- Hangs a humanoid's leg from the servo that turns it about the upright axis, and straddles the servo that rolls it sideways.
- Datum: where the upright axis meets the roll axis.
- Roll joint: 16 mm discs with faces 20.5 mm fore and aft of the datum. Each has four screws on a 12 mm circle, square to the upright axis. A screw head of 5.6 mm stands in the middle.
- Roll servo: 21 mm wide, tail 30.5 mm from its axis. Along that axis it measures 26 mm, and 30 mm over its raised decks, which are 16 mm wide. The tail points outward, and swings up to 45°.
- Above: a 16 mm disc facing down, with four screws on a 12 mm circle turned 45°, and an M3 shaft screw whose head should bear on this part. Its height is open; lower is better.
- Loads: 1.37 N m about either axis, and the 1.5 kg robot on one leg.
- 1,600 a year.

A strip with three hole patterns suits laser and brake at 1,600 a year. It is 2 mm aluminium 5052-H32, which takes a 2 mm inside bend.

The rolling servo sets width and height together. At 45° its upper side stands 23.8 mm high where it passes the edge of a strip 18 mm wide. The web's underside is at 24 mm, so a wider strip would need a taller yoke.

The cheeks stand 20.7 mm from the middle, 0.2 mm clear of each disc, to allow for the brake's scatter. The screws draw them shut. Four 45° bends join cheeks and web. A 6.2 mm hole in each cheek clears the screw head. The web has only 3.2 mm, so the shaft screw clamps sheet and disc together.

In 1.5 mm sheet, a stalled roll servo would twist the web to 1.056 × 3 × 1,370 / (18 × 1.5²) = 107 MPa in shear, against about 111 MPa at yield. The factor 1.056 is for a strip 12 times as wide as thick, and grows as the strip gets narrower or thicker. That margin is small, and the web's screw holes would use it up: a pair of them leaves 13.6 mm of the width, where the whole twist would reach 1.075 × 3 × 1,370 / (13.6 × 1.5²) = 144 MPa.

So the sheet is 2 mm thick. That brings the 144 MPa down to 1.102 × 3 × 1,370 / (13.6 × 2²) = 83 MPa, and sets the disc above 0.5 mm higher. It still needs a test.

The part in FreeCAD (millimetres):

```python
"""Hip yoke. Hangs from the hip yaw horn and straddles the hip roll servo, whose axis is y."""

import math

import FreeCAD as App
import Part
from FreeCAD import Vector

COLLAR = 16.5
CLEAR_M2 = 2.2
CLEAR_M3 = 3.2
HEAD_M3 = 6.2
SHEET, BEND_R = 2, 2                        # a stalled roll servo twists the web to 83 MPa in shear at its screw holes, of 111 at yield; 1.5 mm would reach 144
YOKE_PLAY = 0.2
ARM_T = 4
HORN_PCD = 12
HORN_FACE = COLLAR + ARM_T
YOKE_CHEEK = HORN_FACE + YOKE_PLAY
YOKE_H, YOKE_W, YOKE_SLOPE = 24, 18, 7.5    # the hip roll servo's tail swings up to this web at 45 degrees
X = Vector(1, 0, 0)


def polar(length, angle):
    return Vector(length * math.cos(math.radians(angle)), length * math.sin(math.radians(angle)), 0)


def horn_holes(turn=0):
    return [polar(HORN_PCD / 2, turn + 90 * k) for k in range(4)]


def bent(corners, width):
    """A sheet, centred on x = 0, whose inside runs through the (y, z) corners, turning left at each."""
    inside = [Vector(0, y, z) for y, z in corners]
    normals = [(b - a).normalize().cross(X) for a, b in zip(inside, inside[1:])]
    outside = [p + (m + n) * (SHEET / (1 + m.dot(n))) for p, m, n in zip(inside, normals[:1] + normals, normals + normals[-1:])]
    section = Part.Face(Part.makePolygon(outside + inside[::-1] + outside[:1]))
    section.translate(X * (-width / 2))
    sheet = section.extrude(X * width)
    for line, radius in ((outside, BEND_R + SHEET), (inside, BEND_R)):
        bends = [e for e in sheet.Edges if any((e.CenterOfMass - corner).Length < 0.001 for corner in line[1:-1])]
        sheet = sheet.makeFillet(radius, bends)
    return sheet


def horn_pattern(depth, turn=0, centre=HEAD_M3):
    """The holes of a sheet that lies on a horn. Where a link hangs on one horn, the shaft screw bears on the sheet, which spreads its load."""
    holes = [Part.makeCylinder(centre / 2, depth)]
    holes += [Part.makeCylinder(CLEAR_M2 / 2, depth, p) for p in horn_holes(turn)]
    return Part.makeCompound(holes)


# the bent sheet, wider than the yoke
half = [(YOKE_CHEEK, -YOKE_W), (YOKE_CHEEK, YOKE_H - YOKE_SLOPE), (YOKE_CHEEK - YOKE_SLOPE, YOKE_H)]
yoke = bent(half + [(-y, z) for y, z in reversed(half)], 2 * YOKE_W)

# trimmed to its outline, seen along y
r, y0 = YOKE_W / 2, -2 * HORN_FACE
left, right = Vector(-r, y0, 0), Vector(r, y0, 0)
round_end = Part.Arc(left, Vector(0, y0, -r), right).toShape()
sides = Part.makePolygon([right, Vector(r, y0, 2 * YOKE_H), Vector(-r, y0, 2 * YOKE_H), left])
outline = Part.Face(Part.Wire([round_end] + sides.Edges))
yoke = yoke.common(outline.extrude(Vector(0, 4 * HORN_FACE, 0)))

# horn holes through both cheeks
cheek_holes = horn_pattern(4 * HORN_FACE)
cheek_holes.translate(Vector(0, 0, -2 * HORN_FACE))
cheek_holes.rotate(Vector(0, 0, 0), X, 90)
yoke = yoke.cut(cheek_holes)

# horn holes through the web
web_holes = horn_pattern(3 * SHEET, 45, CLEAR_M3)
web_holes.translate(Vector(0, 0, YOKE_H - SHEET))
yoke = yoke.cut(web_holes)

result = yoke.removeSplitter()
Part.show(result)
```
